- What it does: one of the two half shells of a hollow aileron on a survey drone.
- Datum: hinge axis, from the aileron's inboard end. Total length 565 mm.
- Contour, given by the wing: nose radius 7.7 mm and 62 mm behind the axis inboard, 5.7 and 44 mm outboard. The trailing edge is 1.6 mm thick with both halves.
- End plates, 3 mm thick, close both ends, each with a plug 10 mm deep inside the shell.
- Middle hinge at 282.5 mm: a fixed eye, 7 mm across and 6 wide, enters from the front and needs 0.8 mm a side. A block 24 mm wide holds its pin inside the shell.
- Load: at most 2.4 N m of twist from the servo at the inboard end.
- Sun and rain, up to 70 °C.
- 300 a year of this hand.

Two bonded halves make a closed tube, which is stiff in twist even with a thin wall. Each half is vacuum-formed from ASA, which stands sunlight, and is 0.7 mm thick. A hollow tool keeps the outside true to the wing. The split runs through the hinge axis, so the half draws straight out.

At the narrow end the closed section encloses about 300 mm², measured to the middle of its wall. The servo's whole 2.4 N m there would give 2,400 / (2 × 300 × 0.7) = 6 MPa, which ASA bears. But the flat faces buckle first. At the wide end they are 61 mm across, and 0.7 mm of ASA (2,000 MPa, less when hot) stays flat only up to 5.35 × 0.94 × 2,000 × (0.7 / 61)² = 1.3 MPa. The section encloses 570 mm² there, so 2.4 N m gives 2,400 / (2 × 570 × 0.7) = 3 MPa.

So the shell alone would wrinkle at about 1 N m, less than half the load, and a thicker wall would not fit the 1.6 mm trailing edge. A core of PET foam, 80 kg/m³, must therefore back the flat faces, bonded to both as the halves close. The aileron still lacks this core, and must not be made without it. It is a piece of its own, asked of the aileron's designer: two plain wedges 255 mm long, between the end plates' plugs and the hinge block, which reach from the hinge axis to 8 mm ahead of the trailing edge. Together they weigh about 12 g. They stop 1 mm short of plugs and block, so that the inside still breathes and drains through the hole in the inboard end plate.

On such foam (about 50 MPa, and 12 MPa in shear) the faces wrinkle only at about 0.5 × ∛(2,000 × 50 × 12) = 53 MPa. If heat halved all three stiffnesses, 27 MPa would be left, against 6 MPa at the narrow end. The model below is the shell alone.

The shell is 558.8 mm long and fits between the end plates, whose plugs back its ends. At mid-length a slot 7.6 mm wide is routed through the nose for the hinge eye. It opens the section there, and the hinge block bonded behind it bridges the gap. The edges are trimmed by router and the outside is painted.

The model, in build123d:

```python
"""Aileron skin."""

import math
from build123d import *

SKIN, TAIL_SKIN, POD_WALL, HATCH_WALL, BOOM_WALL, FAIRING_WALL = 0.7, 0.8, 1, 1, 0.8, 0.9
BOND = 0.15  # glue line between a skin and what it is bonded to
TAIL_ROOM = TAIL_SKIN + 0.2  # skin and glue line
SEAM = 0.08  # half the glue line between two half shells
ROOT_CHORD = 322
PANEL_LENGTH = 1412
TIP_CHORD = 150
TIP_SWEEP = 58
EDGE = 1.6
AILERON_U, AILERON = (608, 1173), dict(length=565, nose=(7.7, 5.7), chord=(62, 44), lip=5.5)
RUDDER_V, RUDDER = 70, dict(length=662, nose=(5.15, 5.15), chord=(60, 60), lip=4.3)
END_PLATE = 3
FORK_GAP = 0.8
HINGE_EYE = (7, 6)
PUSHROD = 56
SERVO_T = 15
SERVO_MID = (-9.5, 28.5)
TAIL_X, TAIL_CHORD, TAIL_ANGLE, TAIL_HALF, TAIL_NOSE, TAIL_EDGE = -1140, 204, 37.3, 10, 52, 0.85


def sin(a):
    return math.sin(math.radians(a))


def cos(a):
    return math.cos(math.radians(a))


def tan(a):
    return math.tan(math.radians(a))


def corners(size, middle=(0, 0)):
    return [(middle[0] + i * size[0] / 2, middle[1] + j * size[1] / 2) for i in (-1, 1) for j in (-1, 1)]


def outline(points, radius=0):
    """A flat face through corner points, with its corners rounded."""
    face = Face(Wire.make_polygon([Vector(p) for p in points]))
    face = face if face.normal_at().Z > 0 else -face
    return face.fillet_2d(radius, face.vertices()) if radius else face


def panel(size, middle=(0, 0), radius=0):
    a, b, c, d = corners(size, middle)
    return outline([a, c, d, b], radius)


def prism(face, low, high):
    return Solid.extrude(Pos(0, 0, low) * face, (0, 0, high - low))


def curve(points):
    return Edge.make_spline([Vector(p) for p in points], parameters=list(range(len(points))))


def loop(*runs):
    """A closed wire: each run of two points is a line, of three an arc, of more a spline; lines join the runs."""
    runs, edges = [[Vector(p) for p in run] for run in runs], []
    for run, following in zip(runs, runs[1:] + runs[:1]):
        if len(run) > 1:
            edges.append(curve(run) if len(run) > 3 else Edge.make_three_point_arc(*run) if len(run) == 3 else Edge.make_line(*run))
        if (run[-1] - following[0]).length > 1e-6:
            edges.append(Edge.make_line(run[-1], following[0]))
    return Wire(edges)


def across(wire, y):
    """Stands a section drawn in x and y upright across the span, at y."""
    return Plane.XZ.offset(-y) * wire


def place(origin, x_dir, z_dir):
    z_dir = Vector(z_dir).normalized()
    return Location(Plane(Vector(origin), x_dir=Vector(x_dir) - z_dir * z_dir.dot(Vector(x_dir)), z_dir=z_dir))


def chord_at(u):
    return ROOT_CHORD + (TIP_CHORD - ROOT_CHORD) * u / PANEL_LENGTH


def nose_at(u):
    return -TIP_SWEEP * u / PANEL_LENGTH


def surface_face(sizes, end, inset=0):
    """Half a control surface's section: three points round its nose, and its trailing edge. end runs from 0 to 1."""
    nose, chord = (a + (b - a) * end for a, b in (sizes["nose"], sizes["chord"]))
    wedge = math.degrees(math.asin(nose / math.hypot(chord, EDGE / 2)) - math.atan2(EDGE / 2, chord))
    r = nose - inset
    arc = [Vector(math.sqrt(r * r - SEAM * SEAM), SEAM), Vector(r * cos(50), r * sin(50)), Vector(-r * sin(wedge), r * cos(wedge))]
    return arc, Vector(-chord, EDGE / 2 - inset / cos(wedge) + SEAM / 2 * bool(inset))


_reach = Vector((TAIL_CHORD - TAIL_NOSE) / TAIL_NOSE, TAIL_EDGE / TAIL_HALF)
TAIL_RUNOUT = math.degrees(math.asin(1 / _reach.length) - math.atan2(_reach.Y, _reach.X))  # where the flat leaves the ellipse
TAIL_WEDGE = math.degrees(math.atan(TAIL_HALF / TAIL_NOSE * tan(TAIL_RUNOUT)))
_ends = [Vector(nose_at(u) - chord_at(u) + chord, u, nose) for u, chord, nose in zip(AILERON_U, AILERON["chord"], AILERON["nose"])]
_along = (_ends[1] - _ends[0]).normalized()
AILERON["base"] = place(_ends[0], _along.cross(Vector(0, 0, 1)), _along.cross(Vector(0, 0, 1)).cross(_along))  # y along the hinge, x along the lower face
AILERON["hinge"] = AILERON["base"] * Rot(0, -math.degrees(math.atan2(AILERON["nose"][0] - EDGE / 2, AILERON["chord"][0])), 0)
RUDDER["hinge"] = Pos(RUDDER["chord"][0] - TAIL_CHORD, RUDDER_V, 0)
RUDDER["base"] = RUDDER["hinge"] * Rot(0, TAIL_WEDGE, 0)
AILERON["cove"], RUDDER["cove"] = AILERON["base"], RUDDER["hinge"]  # square to the closing web
for _sizes, _room, _under in ((AILERON, SKIN + BOND, AILERON["nose"][0] - 0.1), (RUDDER, TAIL_ROOM, (TAIL_EDGE + RUDDER["chord"][0] * tan(TAIL_WEDGE)) * cos(TAIL_WEDGE))):
    _lift = SERVO_T / 2 + _room - _under
    _sizes["servo"] = _sizes["base"] * Pos(math.sqrt(PUSHROD ** 2 - _lift ** 2), 0, _lift)
    _sizes["bay"] = _sizes["servo"] * Pos(*SERVO_MID, -SERVO_T / 2)  # the underside of the servo's frame
    _sizes["web"] = _sizes["nose"][0] + 1.5  # the closing web's back, ahead of the hinge
sizes = AILERON

ends, sections = (END_PLATE + SEAM, sizes["length"] - END_PLATE - SEAM), []
for y in ends:
    (arc, edge), (inner_arc, inner_edge) = (surface_face(sizes, y / sizes["length"], inset) for inset in (0, SKIN))
    sections.append(across(loop(arc, [edge, inner_edge], inner_arc[::-1]), y))
with BuildPart() as skin:
    add(Solid.make_loft(sections, True))  # its flat faces need a foam core, a piece of its own
    add(prism(panel((20, HINGE_EYE[1] + 2 * FORK_GAP), (11, sizes["length"] / 2), 1.6), -20, 20), mode=Mode.SUBTRACT)  # for the middle hinge

result = skin.part
```
